- Plain bearing for the crankshaft of a tiny flapping aircraft, fixed in its frame.
- Datum: the frame's middle plane, on the shaft's axis.
- Frame: 1.1 mm thick, with a 1.5 mm hole. The gears' centre distance depends on this seat.
- Shaft: steel, 1.0 mm diameter, 1,800 rpm.
- A wheel hub turns with its face 1.0 mm to the left of the datum, and a spacer 1.0 mm to the right. The bearing sets their end float.
- Two rods pull in step, 4.8 mm to either side: 0.5 N each running. If a wing jams, one rod alone pulls 2.5 N. The gear adds 0.33 N, or 0.83 N at stall, 1.2 mm to the left of the datum.
- Oiled every 50 flights of three minutes, indoors.
- Five needed a year.

Brass runs well on a steel shaft with oil and turns cleanly at this size. Shank, flange and bore are cut in one holding, so they are true to each other.

The bush is 1.9 mm long, which leaves 0.05 mm to the hub and 0.05 mm to the spacer. Running, it bears (2 × 0.5 + 0.33) N / (1.0 × 1.9) mm² = 0.7 MPa; at stall, 1.75 MPa. Running, the two rods pull equally and don't tip the shaft. The gear does, a little: 6 × 0.33 N × 1.2 mm / (1.0 × 1.9²) adds 0.66 MPa at the bore's ends, which makes 1.4 MPa there, still light for oiled brass. One jammed rod tips it harder: 6 × 2.5 N × 4.8 mm / (1.0 × 1.9²) adds 20 MPa at the bore's ends, which brass bears with the shaft at rest.

The bore is 1.05 mm. The shank is 1.48 mm, a close 0.02 mm under its hole, since slack here would shift the gear centres. A 2 mm flange, 0.4 mm thick, stops on the frame's left face. It squares the bush and fixes its depth while the glue sets. The leading end has a 0.1 mm chamfer.

The part in CadQuery (millimetres):

```python
"""Crank bush. The origin is on the axis at the leading end, 0.95 mm to the right of the frame's middle plane; z points left."""

import cadquery as cq

SNUG = 0.02  # play in the glued seats that set the gears' centres
RUN = 0.05  # play in a plain bearing
LEAD_IN = 0.1  # chamfer on the end of a pin or bush that goes in first
SKIN_T, CORE_T = 0.15, 0.8
FRAME_FACE = CORE_T / 2 + SKIN_T
CRANK_WHEEL_Y = 1.0
BUSH_SEAT = 1.5
BUSH_D, BUSH_L, BUSH_FLANGE_D = BUSH_SEAT - SNUG, 2 * (CRANK_WHEEL_Y - RUN), 2
BUSH_SHANK = BUSH_L / 2 + FRAME_FACE
SHAFT_D = 1.0

bush = (
    cq.Workplane("XY")
    .circle(BUSH_D / 2)
    .extrude(BUSH_SHANK)
    .faces("<Z")
    .edges()
    .chamfer(LEAD_IN)
)
flange = (
    cq.Workplane("XY", origin=(0, 0, BUSH_SHANK))
    .circle(BUSH_FLANGE_D / 2)
    .extrude(BUSH_L - BUSH_SHANK)
)
bore = cq.Workplane("XY").circle((SHAFT_D + RUN) / 2).extrude(BUSH_L)

result = bush.union(flange).cut(bore)
```
